Two M6 screws, 16 apart, hold one side of a thrust-bearing block onto an extruded bed of 6063-T6, and need an anchor inside its slot. Measured down from the bed's top, the slot is 6.2 wide between lips 2.4 thick, then 10.6 wide to a depth of 6.8, and narrows to 7.4 at its floor, 8.4 deep; the corners under the lips have a 0.4 radius. The block stands on both lips over 30 of their length, centred on the screws. Each screw pulls with 7.5 kN and ends 7.5 below the bed's top. The anchor goes in from the slot's open end, in a dry indoor machine, and 1,000 are needed a year.

The soft aluminium lips are the limit, not the screws. Two screws pull with 15 kN, and each lip offers a strip about 1.7 mm wide. Only the 30 mm under the block counts: past it nothing backs the lips, and the bar is too weak in bending at its holes to load its ends fully. A bar 40 mm long spans all of that, and spreads the pull to 15,000 / (2 × 1.7 × 30) = 147 MPa. At 25 mm, barely enough to hold both threads, it would be about 181 MPa, above the 170 MPa that 6063-T6 is sure to bear.

The bar is milled from C45 and zinc plated. It is 10.2 mm wide, so it slides in the 10.6 mm slot but cannot turn. At 5 mm thick it gives each M6 about 4 mm of full thread, and the screw ends 0.1 mm past it.

The underside lies 7.4 mm below the bed's top, where the slot has already narrowed to 9.4 mm. Bevels of 1 mm along both lower edges clear the sloping walls. The upper edges are broken 0.3 mm, which helps them past the radii under the lips.

The model, in CadQuery:

```python
"""Block nut. A bar with two M6 threads, which runs along x in a slot; the face that bears on the lips is z = 0."""

import cadquery as cq

BLOCK_M = 6
EDGE = 0.3  # edge break
CELL = 30
BLOCK_PATTERN = (16, 2 * CELL)
BAR_NUT_L, BAR_NUT_W, BAR_NUT_T, BAR_NUT_BEVEL = 40, 10.2, 5, 1  # one bar in each slot spreads two screws' pull along the lips
BAR_NUT_HOLES = [(s * BLOCK_PATTERN[0] / 2, 0) for s in (-1, 1)]

bevels = (
    cq.Workplane("YZ")
    .pushPoints([(-BAR_NUT_W / 2, -BAR_NUT_T), (BAR_NUT_W / 2, -BAR_NUT_T)])
    .polygon(4, 2 * BAR_NUT_BEVEL)
    .extrude(BAR_NUT_L / 2, both=True)
)

nut = (
    cq.Workplane("XY")
    .rect(BAR_NUT_L, BAR_NUT_W)
    .extrude(-BAR_NUT_T)
    .edges("|Z")
    .chamfer(EDGE)
    .faces(">Z")
    .edges()
    .chamfer(EDGE)
    .cut(bevels)
    .faces(">Z")
    .workplane(origin=(0, 0, 0))
    .pushPoints(BAR_NUT_HOLES)
    .cskHole(BLOCK_M, BLOCK_M + 2 * EDGE, 90)
)

result = nut
```
